Our underwater vehicle has a scanning sonar that sticks out forward from a post, inside a cage of four rods. I need the piece that ties those rods together round the sonar. It is used at two places, 142 and 302 mm ahead of the post's front face, so we need 24 a year for 12 vehicles.

The rods are 6 mm stainless 316, parallel to the sonar's axis, with their centres on a 192 mm circle at 45°, 135°, 225° and 315°. Further forward they lean inward and meet at a nose. They are already joined there when your piece goes on from the front.

The ground is 125 mm below the axis. The sonar looks outward all round, and its 92 mm long array runs from 279 to 371 mm ahead of the post's face, across the forward position, so hide as little of it as you can. Expect a sideways push of 170 N anywhere on the piece, when the vehicle drifts against something under thrust. It lives in sea and fresh water down to 300 m.

The piece has to hold four rods at their spacing, bear 170 N between two of them and shade little of the sonar. A plain ring of round rod does all three.

I put it outside the rods. Their outer sides lie at a radius of 96 + 3 = 99 mm, so the ring is 198 mm inside and touches all four. Since the rods lean inward at the nose, it slides on from the front. It can then be TIG welded at four open crossings.

The rod is 6 mm. Between welds the chord is 144 mm, so as a beam fixed at both ends it sees 170 × 144 / 8 = 3060 N·mm, or 144 MPa. Stainless 316 yields at about 205 MPa. A 5 mm rod would reach 249 MPa, and a thicker one would hide more of the array; 6 mm covers 6 of its 92 mm.

The outside diameter is 210 mm, which leaves 20 mm to the ground. The ring is rolled from about 641 mm of rod. Using 316 like the rods suits the weld and avoids a galvanic pair in sea water.

The model, in FreeCAD:

```python
"""Cage hoop."""

import FreeCAD as App
import Part
from FreeCAD import Vector

CAGE_R = 96
CAGE_D = 6
CAGE_HOOP_R = CAGE_R + CAGE_D


def make_cage_hoop():
    return Part.makeTorus(CAGE_HOOP_R, CAGE_D / 2)


result = make_cage_hoop()
Part.show(result)
```
